Four UV tubes stand side by side on a robot's flank. This part carries the lamp holders at one end of the row, and the same part must serve the upper and lower ends.

Datum: the outer face of two frame posts, and the face on which the holders sit.

- The posts are 30 mm wide, 377 mm apart between centres, with slots for M5 nuts.
- The holders are 30 mm across, centred 25 mm out from the posts, at ±44 and ±132 mm from the middle. Each has an M4 thread in its centre and a 6 mm peg 10 mm nearer the posts, which resists the quarter turn of the tube.
- The side panel's inner face is 43.5 mm out, and its lips are 407 mm apart.
- Load: up to 6.5 N in all, in constant UV-C light.
- 200 a year.

UV-C light makes most plastics brittle, so this is metal: 2 mm aluminium 5052, laser cut and bent once.

The flat that carries the holders reaches 42.5 mm out. It covers the 30 mm holders and stays 1 mm clear of the panel. Each holder has a 4.5 mm hole for its screw and a 6.3 mm hole for its peg, so one screw is enough to fix it against turning.

The second leg is 30 mm deep and points away from the tubes. It takes the M5 screws into the posts, 21 mm from the holders' face, and it gives the stiffness. A flat strip alone would sag about 2.5 mm under 6.5 N, shared by four holders over 377 mm. With the leg on edge, bending gives less than 0.02 mm. The load hangs 25 mm out from the posts, so the angle also twists, which lowers the middle holders by about 0.04 mm more: under 0.06 mm in all.

The hole pattern is symmetrical about the middle, so turning the part over makes it the other end's bracket.

The part in build123d (millimetres):

```python
"""Lamp bracket."""

from functools import cache
from build123d import *

def both(*spots):
    """Each spot and its mirror image in x."""
    return [(side * x, y) for x, y in spots for side in (1, -1)]


CLEAR = {2.5: 2.9, 3: 3.4, 4: 4.5, 5: 5.5, 6: 6.6, 8: 9}
FLANK_Y = 205
PANEL_T = 1.5
LAMP_X = 218
LAMPS_Y = (-132, -44, 44, 132)
POST = 30
POST_X = 178
POST_Y = FLANK_Y - PANEL_T - POST / 2
PEG_X = -10
LAMP_ANGLE_T = 2
Z = Vector(0, 0, 1)
CUT = Mode.SUBTRACT


def bosses(d, spots, span, axis="z", mode=Mode.ADD):
    """Cylinders along an axis; a spot gives the other two coordinates in the order x, y, z."""
    mid = sum(span) / 2
    places = [{"x": Pos(mid, u, v) * Rot(0, 90, 0), "y": Pos(u, mid, v) * Rot(90, 0, 0), "z": Pos(u, v, mid)}[axis] for u, v in spots]
    with Locations(places):
        Cylinder(d / 2, abs(span[1] - span[0]), mode=mode)


def holes(d, spots, span, axis="z"):
    bosses(d, spots, span, axis, CUT)


def folded(t, *corners):
    """The section of bent sheet: one face runs through the corners, the metal lies to its left, the inside radius is t."""
    near = [Vector(c) for c in corners]
    left = [Z.cross((b - a).normalized()) for a, b in zip(near, near[1:])]
    far = [p + (m + n) * (t / (1 + m.dot(n))) for p, m, n in zip(near, left[:1] + left, left + left[-1:])]
    with BuildSketch() as section:
        Polygon(*near, *far[::-1], align=None)
        for p, q, m, n in zip(near[1:], far[1:], left, left[1:]):
            outside, inside = (p, q) if m.cross(n).Z > 0 else (q, p)
            fillet(section.vertices().sort_by_distance(outside)[0], 2 * t)
            fillet(section.vertices().sort_by_distance(inside)[0], t)
    return section.sketch


LAMP_ANGLE_X, LAMP_SCREW_DROP = POST_X + POST / 2, 21


@cache
def make_lamp_bracket():
    out = LAMP_X - LAMP_ANGLE_X
    with BuildPart() as bracket:
        extrude(Plane.XZ * folded(LAMP_ANGLE_T, (42.5, 0), (0, 0), (0, -30)), POST_Y + 12, both=True)
        holes(CLEAR[4], [(out, y) for y in LAMPS_Y], (-LAMP_ANGLE_T, 0))
        holes(6.3, [(out + PEG_X, y) for y in LAMPS_Y], (-LAMP_ANGLE_T, 0))
        holes(CLEAR[5], both((POST_Y, -LAMP_SCREW_DROP)), (0, LAMP_ANGLE_T), "x")
    return bracket.part


result = make_lamp_bracket()
```
